A square lift plate rises through the top of a vehicle, and the deck's opening is much larger than the plate. Design the piece that closes most of the gap from below.

With the lift axis as datum, the deck is 3 mm sheet with a 404 mm square opening, corner radius 48. It has M4 clearance holes at (±90, ±216), (±216, ±90) and (±208, ±208). The lift plate is 345 mm square with corners of radius 40 and moves 60 mm upward from deck level. For servicing, the load plate on top, 392 mm across, is taken off first; deck and closing piece must then lift off together over the lift plate. Spilt water will collect in the sunken area. Under the deck there is room out to ±250 mm and 10 mm of depth; on the front side, 186 to 215 mm from the axis, thin wires leave only 4 mm, but they pass clear of the screws. Screws go in from above, and the underside can't be reached once fitted. Number needed: 150 a year.

This is a flat frame under light load, so 1.9 mm DC01 cut by laser is enough.

Its opening is 350 mm square with corners of radius 42.5. That leaves 2.5 mm around the lowered lift plate: too narrow for a finger, yet wide enough to lift the deck off over it. With the plate raised, the gap protects nobody: on its way down the plate could shear a finger against the opening's edge, so the pressure-sensitive strip under the plate's rim must stop it first. The outside is 456 mm square, which laps 26 mm under the deck and puts 12 mm of sheet outside the side screws.

Nobody can hold a nut underneath, and 1.9 mm is too thin for a good M4 thread. The twelve holes are therefore 5.4 mm and take pressed-in clinch nuts before fitting. Four 4 mm drain holes at (±143, ±182) lie in the exposed strip between the lift opening and the deck's edge, where water would stand.

The model, in build123d:

```python
"""Deck insert."""

from build123d import *

SHEET_T = 1.9
CLINCH = {3: (4.2, 6.3, 1.5), 4: (5.4, 7.9, 2)}  # hole, body, height
INSERT = 456
INSERT_R = 25
OPENING, OPENING_R = 350, 42.5  # the deck lifts off over the lift plate


def four(x, y):
    return [(x, y), (-x, y), (-x, -y), (x, -y)]


INSERT_SCREWS = four(90, 216) + four(216, 90) + four(208, 208)
INSERT_DRAINS = four(143, 182)
HIGH = (Align.CENTER, Align.CENTER, Align.MAX)


def drill(points, z, d, depth=None, way=1):
    """Holes of diameter d into the face at z; way -1 goes in from below."""
    with Locations(*[Location((x, y, z), (0 if way > 0 else 180, 0, 0)) for x, y in points]):
        if depth:
            Cylinder(d / 2, depth, align=HIGH, mode=Mode.SUBTRACT)
        else:
            Hole(d / 2)


with BuildPart() as insert:
    with BuildSketch():
        RectangleRounded(INSERT, INSERT, INSERT_R)
        RectangleRounded(OPENING, OPENING, OPENING_R, mode=Mode.SUBTRACT)
    extrude(amount=SHEET_T)
    drill(INSERT_SCREWS, SHEET_T, CLINCH[4][0])
    drill(INSERT_DRAINS, SHEET_T, 4)

result = insert.part
```
